- Needed: 100,000 a year of the removable front for a house meter socket, out in rain and sun. It keeps the plug-in meter in.
- Datum: the box's front plane, mid-width, at its underside; mm.
- Meter: centre 142 up. The 164 dome passes through; the 175 base, which projects ahead of the plane, is trapped.
- Roof: ceiling 279.5 up, 203 wide inside. Its front lip hangs to 273 up, 2.5 ahead of the plane.
- Box sides: 197.4 across outside for 14 back. Each has a notch open to the front, 225 to 235 up and 8.9 back, to hang from.
- Tongue: 34 x 1.5, underside at 0, projecting 11.
- Latch: pivots in front of this part on a rivet with a 3.5 tail, 31.5 right and 5 up. It locks into the tongue and earths this part.
- Fitted by hand, top first, tilted about 10 degrees.

A 168 mm opening leaves 2 mm all round the dome and laps the base by 3.5. Tilted 10 degrees it still looks 168 x cos 10° = 165 high, so it passes; working it over the dome is to be tested. A rim raised 5.5 mm, 181 across at its top, makes room for the base.

The part is pressed from 1.5 mm galvanised DX51D in a progressive die and powder coated against the weather, except at the rivet's seat, through which it is earthed.

At 201.4 wide it has 0.8 a side inside the roof. Its side flanges, 11.5 deep, lap the box with 0.5 of play. It is 279.5 high, so its top sits 3.5 behind the roof's lip and rain runs off over the laps. The top edge turns back 7 mm, which stiffens it.

A 2 mm dimple in each flange enters its notch by 1.5. Resting there, the dimples bring the 38 x 3.5 slot level with the tongue, with 1 mm above and below.

The part in CadQuery (millimetres):

```python
"""Cover."""

import cadquery as cq

T, R = 1.5, 1.5  # sheet and inside bend radius
RO = R + T
WIDTH = 203
METER_Y = 142
JOGGLE = 2.8
NOTCH_Y = 230
NOTCH_H = 10
SLOT_R = 0.8
COVER_PLAY, COVER_H, COVER_D, COVER_DROP = 0.5, 279.5, 11.5, 3  # fitted, it ends COVER_DROP below the box and 3.5 behind the cap's lip
COVER_W = WIDTH - 2 * (JOGGLE - COVER_PLAY - T)
COVER_LIP_W, COVER_LIP_D = 180, 7  # the top lip turns back under the cap
OPENING, RIM_D, RIM_H = 168, 181, 5.5
COVER_SLOT = (38, 3.5)
DIMPLE, DIMPLE_R, DIMPLE_H, DIMPLE_Z = (1.5, 4), 0.7, 2, 5.9
DIMPLE_Y = COVER_DROP + NOTCH_Y - NOTCH_H / 2 + DIMPLE[1] / 2 + DIMPLE_H - COVER_PLAY  # hung on these, the cover meets the tongue with its slot
PIVOT = (31.5, 5)
RIVET_TAIL = 3.5
RIVET_HOLE = RIVET_TAIL + 0.1


def strip(plane, start, end, depth):
    """Open section of a strip that runs along x from start and turns down at end, depth deep overall."""
    return (
        cq.Workplane(plane)
        .moveTo(start, 0)
        .hLineTo(end - RO)
        .tangentArcPoint((R, -R))
        .vLine(RO - depth)
        .hLine(T)
        .vLine(depth - RO)
        .tangentArcPoint((-RO, RO))
        .hLineTo(start)
    )


def boss(body, x, y, d, h):
    """Round emboss with walls at 45 degrees in the sheet."""
    outside = cq.Solid.makeCone(d / 2 + h, d / 2, h, pnt=cq.Vector(x, y, T))
    inside = cq.Solid.makeCone(d / 2 + h, d / 2, h, pnt=cq.Vector(x, y, 0))
    return body.union(cq.Workplane(obj=outside)).cut(cq.Workplane(obj=inside))


cover = strip("XZ", 0, COVER_W / 2, COVER_D).mirrorY().extrude(RO - COVER_H)
lip = strip("YZ", COVER_H - 2 * RO, COVER_H, COVER_LIP_D).close().extrude(COVER_LIP_W / 2, both=True)
cover = cover.union(lip)

cover = boss(cover, 0, METER_Y + COVER_DROP, RIM_D, RIM_H)
cover = cover.cut(
    cq.Workplane("XY").center(0, METER_Y + COVER_DROP).circle(OPENING / 2).extrude(2 * RIM_H)
)
cover = cover.cut(
    cq.Workplane("XY").center(PIVOT[0], PIVOT[1] + COVER_DROP).circle(RIVET_HOLE / 2).extrude(T)
)

slot = cq.Sketch().rect(*COVER_SLOT).vertices().fillet(SLOT_R).reset()
cover = cover.cut(
    cq.Workplane("XY", origin=(0, COVER_DROP + T / 2, 0)).placeSketch(slot).extrude(T)
)

dimple = (
    cq.Sketch()
    .rect(DIMPLE[0] + 2 * DIMPLE_H, DIMPLE[1] + 2 * DIMPLE_H)
    .vertices()
    .fillet(DIMPLE_R + DIMPLE_H)
    .reset()
)
for side in (-1, 1):  # dimples that hang the cover in the body's notches
    outside, inside = (
        cq.Workplane(
            cq.Plane(
                origin=(side * (COVER_W / 2 - depth), DIMPLE_Y, -DIMPLE_Z),
                xDir=(0, 0, 1),
                normal=(-side, 0, 0),
            )
        )
        .placeSketch(dimple)
        .extrude(DIMPLE_H, taper=45)
        for depth in (T, 0)
    )
    cover = cover.union(outside).cut(inside)

result = cover
```
